A table leg is pulled into the corner of its frame by two bolts, and something must anchor them.

- Datum: the vertical line where the inner faces of the two frame rails would meet, at 90 degrees, under the table top. Distances run inward along the bisector.
- The rails are 20 mm thick and 78 mm deep, and end 14 mm short of the datum line.
- The leg's inner flat stands at 11 mm. It must never touch this part, so that the bolts clamp the leg on the rails' ends.
- M8 bolts lie along the bisector, 20 and 61 mm below the top, and end at 73 mm. Each carries a 28 mm washer, with 13 mm of washers and nut in all.
- A sideways push on the table puts 3.6 kN in one bolt.
- Four to a table, 8,000 a year.

The bolts pull the block along both rails at once. At 3.6 kN, each joint face takes 3.6 / √2 = 2.5 kN in shear.

The block is beech, sawn from 40 mm strip with 45 degree ends. Each end gives a glue face of 57 x 76 mm, so the shear is about 0.6 MPa. Two 10 mm dowels and two 5 mm screws in each face back up the glue. The screws sit in 12 mm counterbores with 19 mm of wood under their heads, and run square to the rails.

The outer face lies 18 mm from the datum line, which leaves 7 mm of air behind the leg. The inner face lies at 58 mm, so 15 mm of bolt remains for the 13 mm of washers and nut.

Bolt holes are 10 mm for an M8 bolt, which lets a slightly skewed bolt pass. The washer presses at 6.7 MPa.

The part in CadQuery (millimetres):

```python
"""Corner block.

The origin is in the middle of the inner face's top edge, under the table top. x runs outward
to the leg, z up; the brief's datum line is at x = 58.2, y = 0. The aprons are the frame's rails.
"""

from math import sqrt
import cadquery as cq

GLUE_ROOM = 1
SCREW_HOLE = {4: (4.5, 9, 10), 5: (5.5, 11, 12)}  # clearance, countersink, counterbore
EASE = 1.5
APRON_IN = 377  # inner face, from the middle of the round top
BOLT_Z = (-20, -61)
BOLT_HOLE = 10
BLOCK_IN, BLOCK_T, BLOCK_H = 475, 40, 76  # inner face along the diagonal; the leg seats on the apron ends, clear of the block
BLOCK_L = 2 * (APRON_IN * sqrt(2) - BLOCK_IN)
BLOCK_SCREW_D, BLOCK_SCREW_X, BLOCK_SCREW_Z, BLOCK_WEB = 5, 319, (-12, -64), 19
DOWEL_D, DOWEL_L, DOWEL_IN, DOWEL_X, DOWEL_Z = 10, 30, 12, 328, (-28, -48)  # dowels take the bolts' pull into the aprons; length in the apron
SIDES = (-1, 1)


def seat(point, normal):
    """A workplane on a face; its normal points out of the wood, its x runs up the block."""
    return cq.Workplane(cq.Plane(origin=point, xDir=(0, 0, 1), normal=normal))


def mitre_seat(x, y, side, way):
    """On a corner block, square to one of its two aprons; way 1 faces the apron."""
    c = sqrt(0.5)
    return seat(((x + y) * c - BLOCK_IN, side * (y - x) * c, 0), (way * c, way * side * c, 0))


def heights(zs):
    return [(z, 0) for z in zs]


block = (
    cq.Workplane("XY")
    .polyline([
        (0, -BLOCK_L / 2),
        (BLOCK_T, -BLOCK_L / 2 + BLOCK_T),
        (BLOCK_T, BLOCK_L / 2 - BLOCK_T),
        (0, BLOCK_L / 2),
    ])
    .close()
    .extrude(-BLOCK_H)
    .edges("|Y")
    .fillet(EASE)
)

block = (
    block.copyWorkplane(seat((0, 0, 0), (-1, 0, 0)))
    .pushPoints(heights(BOLT_Z))
    .hole(BOLT_HOLE)
)

clear, sink, bore = SCREW_HOLE[BLOCK_SCREW_D]
for side in SIDES:
    # counterbored screw holes, leaving a web under the head
    block = (
        block.copyWorkplane(mitre_seat(BLOCK_SCREW_X, APRON_IN - BLOCK_WEB, side, -1))
        .pushPoints(heights(BLOCK_SCREW_Z))
        .circle(bore / 2)
        .cutBlind(BLOCK_T)
        .pushPoints(heights(BLOCK_SCREW_Z))
        .cskHole(clear, sink, 90)
        .pushPoints(heights(BLOCK_SCREW_Z))
        .cskHole(clear, bore, 118)
    )
    # blind dowel holes
    block = (
        block.copyWorkplane(mitre_seat(DOWEL_X, APRON_IN, side, 1))
        .pushPoints(heights(DOWEL_Z))
        .hole(DOWEL_D, DOWEL_L - DOWEL_IN + GLUE_ROOM)
    )

result = block
```
